On a drone, one block must join a fixed arm tube and a landing leg to the hub. Datum: r outward from the hub's centre, y across, z up from the tube's axis.

- Hub plates touch it at z = 18 and z = −32. Both have 3.4 mm holes at r = 106 and 184, y = ±14.
- Arm tube: 28 mm outside, running outward on the axis from r = 144, with a 6.1 mm hole across it at r = 182 for the upper leg bolt and what guards it.
- Two leg plates lie against its sides, 36 mm apart, with 4.5 mm holes at (r 182, z 0) and (r 192, z −19).
- Three leads, up to 3 mm thick, run from the hub into the tube and must not chafe on the upper leg bolt.
- A battery plug, 35 mm high, sits beside the inner end; fingers must reach round it.
- Loads: 45 N of thrust at r = 565; 340 N upward at r = 282 on landing.
- Used outdoors, 20 a year.

Landing is the hard case: 340 N at r = 282 gives 60 N m at the inner screws. A bracket on one plate would bend it, so the block fills the full 50 mm between the plates and acts as a web from r = 100 to 200. Four M3 threads above and four below spread the load.

It is milled from 6061-T6 and anodised. Outline, window and leg holes are cut from the side, then the tube seat from the end.

The seat is 28.2 mm wide and 56 mm deep, for a bonded tube, with 3.9 mm of wall on each side. A 22 mm bore carries the leads inward. The upper leg hole is 6.1 mm, so that a nylon sleeve fits over the M4 bolt and guards the leads; the lower one is 4.5 mm.

A 32 mm window at r = 124 saves about 50 g and gives fingers room beside the plug. It leaves 9 mm of metal above and below, but only 7 mm above along the middle, where the 22 mm bore reaches higher than the window.

The model, in build123d:

```python
"""Leg block. x counts from its inner end, at r = 100; y and z count from the tube's axis.

ARM_Z and the other heights of the leg count from the floor.
"""

import math
from build123d import *

ARM_Z = 295
M4_CLEAR = 4.5
TAP_DRILL = {3: 2.5, 4: 3.3, 5: 4.2}
TAP_DEPTH, TAP_RUNOUT = 7, 2.5
LEAD_IN = 0.5
TUBE_SEAT = 28.2
SIDE_TUBE_START = 144
HUB_TOP = 18
HUB_BOTTOM = -32
BLOCK_START, BLOCK_END, BLOCK_W, BLOCK_SCREW_R, BLOCK_SCREW_Y = 100, 200, 36, (106, 184), 14  # the block reaches in between the hub plates, as the web that carries the landing load
BLOCK_WINDOW_D, BLOCK_WINDOW_R = 32, 124  # lightens the block and leaves a finger room beside the battery plug
BLOCK_CABLE_D = 22
GUARD_HOLE_D = 6.1
SKID_Y = 282
SKID_Z = 21
LEG_TOP, LEG_KNEE = (182, ARM_Z), (246, 150)
LEG_BOLT_Z = 276
MIN, MID, MAX = Align.MIN, Align.CENTER, Align.MAX
UNDER = (MID, MID, MAX)
FLIP = Rot(180, 0, 0)
TO_X = Rot(0, 90, 0)
TO_Y = Rot(-90, 0, 0)


def leg_y(z):
    """The leg's centre line, an arc from the arm through the knee to the skid."""
    arc = Edge.make_three_point_arc(LEG_TOP, LEG_KNEE, (SKID_Y, SKID_Z))
    return round(arc.arc_center.X + math.sqrt(arc.radius**2 - (z - arc.arc_center.Y) ** 2), 1)


BLOCK_SCREWS = [(r, side * BLOCK_SCREW_Y) for r in BLOCK_SCREW_R for side in (1, -1)]
LEG_BOLTS = [LEG_TOP, (leg_y(LEG_BOLT_Z), LEG_BOLT_Z)]


def drill(d, depth):
    """A hole from each current place, down its z axis."""
    Cylinder(d / 2, depth, align=UNDER, mode=Mode.SUBTRACT)


def tap(d, depth=TAP_DEPTH):
    drill(d, depth)
    drill(TAP_DRILL[d], depth + TAP_RUNOUT)


def lead_in(d, size=LEAD_IN):
    Cone(d / 2, d / 2 + size, size, align=UNDER, mode=Mode.SUBTRACT)


with BuildPart() as part:
    with Locations((0, 0, HUB_BOTTOM)):
        Box(BLOCK_END - BLOCK_START, BLOCK_W, HUB_TOP - HUB_BOTTOM, align=(MIN, MID, MIN))
    with Locations(Pos(BLOCK_END - BLOCK_START, 0, 0) * TO_X):
        drill(TUBE_SEAT, BLOCK_END - SIDE_TUBE_START)
        drill(BLOCK_CABLE_D, BLOCK_END - BLOCK_START)
        lead_in(TUBE_SEAT)
    for (r, z), d in zip(LEG_BOLTS, (GUARD_HOLE_D, M4_CLEAR)):
        with Locations(Pos(r - BLOCK_START, BLOCK_W / 2, z - ARM_Z) * TO_Y):
            drill(d, BLOCK_W)
    with Locations(Pos(BLOCK_WINDOW_R - BLOCK_START, BLOCK_W / 2, (HUB_TOP + HUB_BOTTOM) / 2) * TO_Y):
        drill(BLOCK_WINDOW_D, BLOCK_W)
    with Locations(*[Pos(r - BLOCK_START, y, z) * turn for r, y in BLOCK_SCREWS for z, turn in ((HUB_TOP, Rot()), (HUB_BOTTOM, FLIP))]):
        tap(3)

result = part.part
```
